A depth camera watches the left side of a cleaning robot from its shoulder. Design its housing.

- Camera: body 70 × 26 mm, 20 mm deep, with a flat rear plate 92 × 22 × 2 mm. Two 3.2 mm holes in that plate, 84 mm apart. 70 g, USB socket in the middle of its back.
- Place, from nose, centreline and floor: front at x 1002, 456 mm to the left, z 1008. It looks straight out sideways; its long axis leans 22° from upright, top towards the nose.
- Side panel behind it: painted ABS, straight along x; 415 mm from the centreline at z 962, 375 mm at z 1056. It has a 24 mm cable hole behind the camera. Its rear edge slants from x 1075 at z 960 to x 1009 at z 1107. Behind that edge, across a 2 mm seam, the tail shell carries on the same curve. The panel comes off outwards, the tail shell stays.
- No sharp steps that catch cloths or clothing; wiped daily with disinfectant.
- Keep within 500 mm of the centreline.

200 a year.

The camera stands some 60 mm off a sloping panel and must be held square to the machine, not to the panel. That takes a hollow body with an exact seat inside, which forming from sheet cannot give, so the pod is injection moulded in ABS and painted like the panel.

Outside, it grows from 108 × 56 mm at the camera to a wide foot on the panel. This sheds cloths and is also the draft for the mould. The foot is cut to the panel's curve, with a paint gap of 0.2 mm, and bonded there. Its rear reaches up to 50 mm past the panel's edge, over the tail shell; it gets no adhesive there, or the panel could not come off. Walls are about 3 mm.

Inside, a tunnel guides the camera from behind until its rear plate meets the seat. The opening is 70.6 × 26.8 mm at the seat and widens outwards by 1.5° a side, so everything draws along the camera's axis without slides. Ribs beside the tunnel take two small tapping screws in drilled 1.7 mm holes. The camera must go in before bonding, so it is replaced together with pod and panel.

The model, in FreeCAD:

```python
"""Left pod."""

import math
import FreeCAD as App
import Part
from FreeCAD import Vector

Y, Z = Vector(0, 1, 0), Vector(0, 0, 1)
TRIM_WALL = 3
DOME = ((655, 1, 1315, 442.5, 1000, 212, 42, 852, 66, 10),
        (761, 12, 1309, 436, 1000, 212, 46, 955, 72, 11),
        (851, 42, 1307, 426, 1000, 212, 52, 1070, 66, 9),
        (971, 83, 1292, 444, 1000, 210, 64, 1190, 50, 0.4),
        (1073, 157, 1306, 394, 940, 198, 84, 1100, 40, 0.4),
        (1125, 272, 1212, 300, 820, 165, 108, 1030, 40, 0.4))
PANEL_PROUD = 0.2
CAMERA_DEPTH = 20
CAMERA_EAR = 42
POD_AT, POD_Y, POD_LEAN = (1002, 1008), 456, 22


def both(value):
    return -value, value


def loft(sections):
    return Part.makeLoft(sections, True, False, False, 8)


def patch(x, y, z, w, h, r):
    """A rounded rectangle about (x, y, z)."""
    a, b = w / 2 - r, h / 2 - r
    corners = [Vector(x + i * a, y + j * b, z) for i, j in ((-1, -1), (1, -1), (1, 1), (-1, 1))]
    edges = []
    for k in range(4):
        start, end = corners[k], corners[(k + 1) % 4]
        out, mid, after = [Vector(r * math.cos(t), r * math.sin(t), 0)
                           for t in (math.radians(90 * k + turn) for turn in (-90, -45, 0))]
        edges.append(Part.LineSegment(start + out, end + out).toShape())
        edges.append(Part.Arc(end + out, end + mid, end + after).toShape())
    return Part.Wire(edges)


def shell_section(z, nose, tail, half, nose_r, corner_r, tail_r, facet_x, facet_l, step):
    turn = math.asin((half - corner_r) / (nose_r - corner_r))
    x, y, flank, wide = nose + nose_r * (1 - math.cos(turn)), nose_r * math.sin(turn), nose + nose_r - (nose_r - corner_r) * math.cos(turn), half + step
    middle = (turn + math.pi / 2) / 2
    corner_mid = (flank - corner_r * math.cos(middle), half - corner_r + corner_r * math.sin(middle))
    tail_mid = (tail - tail_r + tail_r * math.sqrt(0.5), wide - tail_r + tail_r * math.sqrt(0.5))

    def side(s):
        """The edges of one side, from nose to tail."""
        points = [Vector(px, s * py, z) for px, py in (
            (x, y), corner_mid, (flank, half), (facet_x, half), (facet_x + facet_l, wide),
            (tail - tail_r, wide), tail_mid, (tail, wide - tail_r))]
        return [Part.Arc(*points[:3]).toShape(),
                Part.LineSegment(points[2], points[3]).toShape(),
                Part.LineSegment(points[3], points[4]).toShape(),
                Part.LineSegment(points[4], points[5]).toShape(),
                Part.Arc(*points[5:]).toShape()]

    front = Part.Arc(Vector(x, -y, z), Vector(nose, 0, z), Vector(x, y, z)).toShape()
    back = Part.LineSegment(Vector(tail, wide - tail_r, z), Vector(tail, tail_r - wide, z)).toShape()
    return Part.Wire([front] + side(1) + [back] + side(-1)[::-1])


def blend(rows, t):
    n = len(rows) - 1
    return [sum(math.comb(n, k) * t ** k * (1 - t) ** (n - k) * v for k, v in enumerate(column)) for column in zip(*rows)]


def shell_body(rows, inset=0, count=13):
    """The solid under the skin that side panel and tail shell share, or one that lies inset below it; a negative inset lies outside."""
    sections = []
    for k in range(count):
        a, b = blend(rows, k / (count - 1)), blend(rows, k / (count - 1) + 0.001)
        leans = [math.atan2(abs(b[i] - a[i]), b[0] - a[0]) for i in (1, 2, 3)]
        lean = (min(leans) + max(leans)) / 2
        d, drop = inset * math.cos(lean), inset * math.sin(lean)
        sections.append(shell_section(a[0] - drop, a[1] + d, *(v - d for v in a[2:7]), *a[7:]))
    return loft(sections)


# The pod's frame: x up along the lean, y back, z out of the side
up = App.Rotation(Y, -POD_LEAN).multVec(Z)
POD = App.Placement(Vector(POD_AT[0], POD_Y, POD_AT[1]), App.Rotation(up, Y.cross(up), Y, "ZXY"))


def camera_tunnel(wall, top):
    """A camera's recess, or with a wall the tunnel round it and the ribs for its screws, from the camera's seat up to top."""
    reach = 70
    slope = math.tan(math.radians(1.5))
    height = 26.8 + 2 * wall
    tunnel = loft([patch(0, 0, z - CAMERA_DEPTH, 70.6 + 2 * (wall + slope * z), height + 2 * slope * z, 2 + wall) for z in (-12, reach)])
    if wall:
        ribs = loft([patch(0, 0, z - CAMERA_DEPTH, 2 * CAMERA_EAR + 8 + slope * z, 4.5 + 0.02 * z, 1) for z in (-12, reach)])
        tunnel = tunnel.fuse(ribs).removeSplitter()
    return tunnel.common(Part.makeBox(200, 200, top + CAMERA_DEPTH, Vector(-100, -100, -CAMERA_DEPTH)))


def camera_pod():
    """The pod in its own frame: raised over the dome and hollowed from behind, with the camera's tunnel inside it."""
    rows = ((0, 0, 0, 108, 56, 14), (-22, 0, 6, 132, 90, 28), (-60, 0, 13, 154, 126, 46), (-140, 0, 22, 184, 172, 66))  # depth, up, back, height, width, radius
    raised, hollow = [
        loft([patch(u, v, z - wall, h - 1.4 * wall, w - 1.4 * wall, r - wall) for z, u, v, h, w, r in rows])
        for wall in (0, TRIM_WALL)]
    ground = shell_body(DOME, -PANEL_PROUD).transformed(POD.inverse().toMatrix())
    pod = raised.cut(hollow).cut(ground)
    pod = pod.fuse(camera_tunnel(TRIM_WALL, -1))
    pod = pod.cut(camera_tunnel(0, 10))
    for x in both(CAMERA_EAR):
        pod = pod.cut(Part.makeCylinder(1.7 / 2, 7, Vector(x, 0, -CAMERA_DEPTH - 2)))
    return pod


# The left pod faces -y: its depth is mirrored, its lean stays
image = camera_pod().mirror(Vector(0, 0, 0), Z)
left = App.Placement(Vector(POD_AT[0], -POD_Y, POD_AT[1]), POD.Rotation)

result = image.transformed(left.toMatrix())
Part.show(result)
```
